The disc turns the bending tool of a machine for 20 mm reinforcing bar. Datum: the spindle's axis and the working plane, which is the disc's top. The spindle ends flush with that plane in a square, 35.88 mm across flats, 46 mm across its rounded corners and 35 mm high. The flat on the right has a shallow seat for a retaining screw, 13 mm below the plane. A steel holder for the bending blade, 70 mm long and up to 27 mm thick, reaches from 33 mm below the plane to 82 mm above it; its front face lies 52 mm behind the axis and its left end 4 mm to the left. The bar needs 535 N m and loads the blade with 9 kN. Fixed parts beside the disc stand 101 mm from the axis, and a seal cap lies 37 mm below the plane. A sliding blade on a bolted backstop hangs over the disc, 1 mm above the plane. With the backstop unbolted, the disc must lift off to reach the seal. 800 a year.

The holder has to become one with the disc, so I weld it and choose S355, which is strong and welds well. The blank is turned to 160 mm and 26 mm thick, 21 mm inside the fixed parts. A 70 mm hub below reaches down the whole 35 mm of the spindle's square, and still clears the seal cap by 2 mm.

The bore is broached to a 36 mm square, which drives without a loose key and lets the disc lift off. An M8 set screw from the rim holds it; the hole is opened to 9 mm for its first 42 mm, so only the inner part is threaded.

A notch in the rim takes the holder. A 10 mm hole clears its corner, so the holder's square edge seats. Every bend pulls on the weld along the notch's long side, so that edge has a bevel of 10 mm at 45° for a deep weld. The rim is rounded by 2 mm where bars slide over it.

The model, in build123d:

```python
"""Disc. Its working face is z = 0. It slides on to the spindle's square; a set screw in a seat of one flat keeps it there."""

from build123d import *

SPINDLE_X, SPINDLE_Y = -192, 10
WORK_Z = 805
DISC_D, DISC_T, DISC_HUB_D, DISC_HUB_Z = 160, 26, 70, 770
SQUARE = 36
SQUARE_PILOT, SQUARE_R, SQUARE_LEAD = 37, 3, 1  # the disc's hole: the broach's pilot, its corners, and the lead-in that clears the radius at the spindle's shoulder
DISC_SCREW_R = 38
DISC_SCREW_Z = WORK_Z - DISC_T / 2
PIN_D = 30
EDGE_R = 2  # on the disc's rim
BAR_GAP = 23
BLADE_Y = SPINDLE_Y + PIN_D / 2 + BAR_GAP
DISC_BLADE_X = -196
DISC_BLADE_T = 14
HOLDER_Y = BLADE_Y + DISC_BLADE_T
NOTCH, NOTCH_RELIEF = (DISC_BLADE_X - SPINDLE_X, HOLDER_Y - SPINDLE_Y), 10  # the notch's corner, and the hole in it
NOTCH_BEVEL = 10  # at 45 degrees under the disc blade, for the weld that the bar pulls on
BEVEL_START = (NOTCH[0] + NOTCH_BEVEL, NOTCH[1])  # from here it runs out into the corner's hole
TOP = (Align.CENTER, Align.CENTER, Align.MAX)


def outline(points, radius=0):
    """A face with these corners, each rounded by its third number or else by radius."""
    face = Face(Wire.make_polygon([(*p[:2], 0) for p in points]))
    face = face if face.normal_at().Z > 0 else Face(Wire.make_polygon([(*p[:2], 0) for p in reversed(points)]))
    radii = {p[:2]: (*p, radius)[2] for p in points}
    for r in sorted(set(radii.values()) - {0}):
        face = face.fillet_2d(r, [face.vertices().sort_by_distance(p)[0] for p in radii if radii[p] == r])
    return face


def turned(profile):
    """The half section of a round piece from corners (diameter, z) or (diameter, z, radius), to revolve about Z."""
    return Plane.XZ * outline([(d / 2, *rest) for d, *rest in profile])


def bore_corners(d, low, high, lead=1):
    """A bore with a lead-in at each end, from below upward."""
    return [(d + 2 * lead, low), (d, low + lead), (d, high - lead), (d + 2 * lead, high)]


DISC_OUTSIDE = [(DISC_HUB_D - 2, DISC_HUB_Z - WORK_Z), (DISC_HUB_D, DISC_HUB_Z - WORK_Z + 1), (DISC_HUB_D, -DISC_T, 2), (DISC_D, -DISC_T, EDGE_R), (DISC_D, 0, EDGE_R), (DISC_D - 10, 0)]
DISC_BORE = bore_corners(SQUARE_PILOT, DISC_HUB_Z - WORK_Z, 0, 0.3)


def disc_notch(radius=0):
    (x, y), past = NOTCH, DISC_D / 2 + 10
    return outline([(x, y), (past, y), (past, past), (x, past)], radius)


def disc_square(grow=0):
    with BuildSketch(Plane.XY.offset(DISC_HUB_Z - WORK_Z)) as sketch:
        RectangleRounded(SQUARE + 2 * grow, SQUARE + 2 * grow, SQUARE_R + grow)
    return sketch.sketch


with BuildPart() as part:
    revolve(turned(DISC_OUTSIDE + DISC_BORE[::-1]), Axis.Z)
    extrude(disc_square(), WORK_Z - DISC_HUB_Z, mode=Mode.SUBTRACT)
    extrude(disc_square(SQUARE_LEAD), SQUARE_LEAD, taper=45, mode=Mode.SUBTRACT)
    extrude(disc_notch(), -DISC_T, mode=Mode.SUBTRACT)
    with Locations(NOTCH):
        Hole(NOTCH_RELIEF / 2)
    with BuildSketch(Plane.YZ.offset(BEVEL_START[0])):  # weld bevel
        with Locations((BEVEL_START[1], 0)):
            Polygon((-NOTCH_BEVEL, 0), (0, -NOTCH_BEVEL), (0, 0), align=None)
    extrude(amount=DISC_D / 2, mode=Mode.SUBTRACT)
    with Locations(BEVEL_START):
        Cone(0, NOTCH_BEVEL, NOTCH_BEVEL, align=TOP, mode=Mode.SUBTRACT)
    with Locations(Pos(DISC_D / 2, 0, DISC_SCREW_Z - WORK_Z) * Rot(0, 90, 0)):  # M8
        Hole(8 / 2, DISC_D / 2)
        Hole(9 / 2, DISC_D / 2 - DISC_SCREW_R)

result = part.part
```
